Three sprung rods hold a suction cup with a sensor in its middle. This plate carries their guides and hangs from a quick-change tongue. Origin at the plate's centre, z up.

- Guides: on a 40.5 mm radius at 0, 120 and 240 degrees. Each has a 12.45 mm ball crown that runs in the plate's mid-plane, and must rock 5 degrees.
- Above and below the crown are 21 mm collars with 5.5 degree conical faces, rims 6.5 mm from the mid-plane. They should land flat on the plate as the stop.
- An O-ring, 13 x 3, sits under each collar to centre the guide.
- Tongue: on the -x side, with a groove 80 long, 15.1 high and 3 deep, its lower wall at z = -5.5. Two M6 screws at y = ±22, z = 0 reach 10 mm into the plate.
- The sensor's cable and plug come up through the middle.
- Worst load: 45 N·m tipping at the tongue.
- 300 a year; light, as it rides on a robot.

The guides set the thickness. At 5.5 degrees a 21 mm collar's rim drops 1 mm, so faces 5.5 mm from the mid-plane, an 11 mm plate, let it land flat.

Each guide hole is 12.5 mm, a running fit on the crown. Recesses 20 mm wide and 1.9 mm deep hold the O-rings, squeezed by about 11% when the guide is upright. The recess also keeps the ring from being crushed when the collar lands. All these edges are broken by 0.2 mm, so they don't cut the rubber.

The outline is 104 mm across, which leaves 1.5 mm outside the recesses. The middle is opened to 76 mm, with a 24 mm boss left round each guide, for the cable and to save weight. At the tongue a foot 15 mm high and 80 mm long fills the groove; the 45 N·m bends the plate there with 28 MPa. Across two guide holes only about 300 mm³ is left, but even the whole 45 N·m would give 150 MPa.

Aluminium 6061-T6 plate is milled, with outline, opening and guide holes in one set-up. The crowns rub on bare aluminium, so the wear there is to be tested.

The model, in build123d:

```python
"""Carrier."""

import math
from build123d import *

CORE = {5: 4.2, 6: 5, 8: 6.8, 12: 10.2}  # tap drills
CARRIER_D, CARRIER_T, GUIDE_R, GUIDE_ANGLES = 104, 11, 40.5, (0, 120, 240)
OPENING_D, BOSS_D, OPENING_FILLET = 76, 24, 9  # room for the sensor's plug and cable, with a boss round each guide
FOOT_H = 15
FOOT_L = 5
FOOT_SCREW, FOOT_SCREW_Y, FOOT_TAP, FOOT_DRILL = 6, 22, 12, 15
GUIDE_HOLE, RECESS_D, RECESS_DEPTH, RECESS_BREAK = 12.5, 20, 1.9, 0.2
COUPLING_L = 80
UP, DOWN = (Align.CENTER, Align.CENTER, Align.MIN), (Align.CENTER, Align.CENTER, Align.MAX)


def polar(r, angle, aside=0):
    """The point r out along angle, and aside to the left of that line."""
    c, s = math.cos(math.radians(angle)), math.sin(math.radians(angle))
    return (r * c - aside * s, r * s + aside * c)


def tangent_point(point, centre, r, side):
    """Where a line from point touches the circle; side 1 is anticlockwise from the point, seen from the centre."""
    dx, dy = point[0] - centre[0], point[1] - centre[1]
    x, y = polar(r, math.degrees(math.atan2(dy, dx) + side * math.acos(r / math.hypot(dx, dy))))
    return (centre[0] + x, centre[1] + y)


def blind_hole(place, d, depth):
    """Down from place, with the drill's 140 degree point."""
    with Locations(place):
        Cylinder(d / 2, depth, align=DOWN, mode=Mode.SUBTRACT)
        with Locations((0, 0, -depth)):
            Cone(0, d / 2, d / 2 * math.tan(math.radians(20)), align=DOWN, mode=Mode.SUBTRACT)


def blind_thread(place, d, tapped, drilled):
    blind_hole(place, CORE[d], drilled)
    with Locations(place):
        Cylinder(d / 2, tapped, align=DOWN, mode=Mode.SUBTRACT)


GUIDES = [polar(GUIDE_R, a) for a in GUIDE_ANGLES]


def carrier_outline():
    r, half = CARRIER_D / 2, COUPLING_L / 2
    x, y = tangent_point((-r, half), (0, 0), r, -1)
    with BuildSketch() as outline:
        with BuildLine():
            Polyline((x, y), (-r, half), (-r, -half), (x, -y))
            ThreePointArc((x, -y), (r, 0), (x, y))
        make_face()
    return outline.sketch


def opening_outline():
    with BuildSketch() as outline:
        Circle(OPENING_D / 2)
        with Locations(GUIDES):
            Circle(BOSS_D / 2, mode=Mode.SUBTRACT)
        fillet(outline.vertices().filter_by(lambda v: abs(Vector(v).length - OPENING_D / 2) < 0.01), OPENING_FILLET)
    return outline.sketch


r, top = CARRIER_D / 2, CARRIER_T / 2
with BuildPart() as carrier:
    extrude(Pos(0, 0, -top) * carrier_outline(), amount=FOOT_H, dir=(0, 0, 1))
    with Locations((FOOT_L, 0, top)):
        Box(CARRIER_D, 2 * CARRIER_D, FOOT_H, align=UP, mode=Mode.SUBTRACT)
    extrude(opening_outline(), amount=CARRIER_T, both=True, mode=Mode.SUBTRACT)
    with Locations(GUIDES):
        Hole(GUIDE_HOLE / 2)
        with Locations(Pos(0, 0, top), Pos(0, 0, -top) * Rot(180, 0, 0)):
            Cylinder(RECESS_D / 2, RECESS_DEPTH, align=DOWN, mode=Mode.SUBTRACT)
    chamfer(carrier.edges().filter_by(GeomType.CIRCLE).filter_by(lambda e: abs(e.radius - GUIDE_HOLE / 2) < 0.01), RECESS_BREAK)
    chamfer(carrier.edges().filter_by(GeomType.CIRCLE).filter_by(lambda e: abs(e.radius - RECESS_D / 2) < 0.01 and abs(e.center().Z) > top - 0.01), RECESS_BREAK)
    for y in (-FOOT_SCREW_Y, FOOT_SCREW_Y):
        blind_thread(Pos(-r, y, 0) * Rot(0, -90, 0), FOOT_SCREW, FOOT_TAP, FOOT_DRILL)

result = carrier.part
```
